- Covers the open outer side of a toy robot's wheel and hides the screw that holds the wheel.
- Datum: outer edge of the rim, on the wheel's axis; depth counts inward.
- Rim opening: 49.3 mm across at the edge, narrowing very slightly inward.
- Three hooks inside the rim, equally spaced and 12° wide each. They reach in to a radius of 24.1 mm, are ramped on the outside and have flat undersides at 5.6 mm depth.
- Five stops at 8 mm depth, from a radius of 23.2 mm outward.
- Nothing may stand out beyond the rim's edge.
- Children should not get it off with their fingers. Repair staff push it out from behind with a rod, through holes in the wheel.
- It should go on at any angle, by hand; 10,000 are needed a year.

A cap that children can't lift but staff can push out needs a catch that yields only to a firm push from behind. ABS is springy enough, and injection moulding forms face and catch in one shot.

The face is a flat disc, 48 mm across and 1.2 mm thick, flush with the rim's edge. An 8 mm skirt lands on the five stops.

A bead runs all round the skirt at 6.1 mm depth, so the cap catches the three hooks however it is turned. Its radius is 24.49 mm against the hooks' 24.1 mm, an overlap of 0.39 mm. If the skirt took all of that, it would bend in by 0.39 / 24.1 = 1.6%.

The bead is ramped both ways: gently toward the wheel for pressing in, and at 45° on the other side, so that the rod can release it. The mould parts at the bead's crest. The inner corner between face and skirt is rounded to 0.6 mm.

The model, in CadQuery:

```python
"""Wheel cap. Its face lies at z = 0 and its skirt points to +z."""

import math
import cadquery as cq

DRAFT = 0.7
SLOPE = math.tan(math.radians(DRAFT))
ROOT_R = 0.6
SKIRT = 1.2
CAP_D = 48
CAP_H = 8
SNAP_H = 0.42
SNAP_Z = 6.1

face, lean = CAP_D / 2, CAP_H * SLOPE
waist, bore = face + SNAP_Z * SLOPE, face - SKIRT
bead = [(waist, SNAP_Z - SNAP_H), (waist + SNAP_H, SNAP_Z)]  # ramped both ways, so that the cap can be pushed out to reach the screw
cap = (
    cq.Workplane("XZ")
    .polyline([(0, 0), (face, 0), *bead, (face - lean, CAP_H), (bore + lean / 2, CAP_H), (bore - lean / 2, SKIRT), (0, SKIRT)])
    .close()
    .revolve(360, (0, 0, 0), (0, 1, 0))
    .edges(cq.selectors.NearestToPointSelector((0, 0, SKIRT)))
    .fillet(ROOT_R)
)

result = cap
```
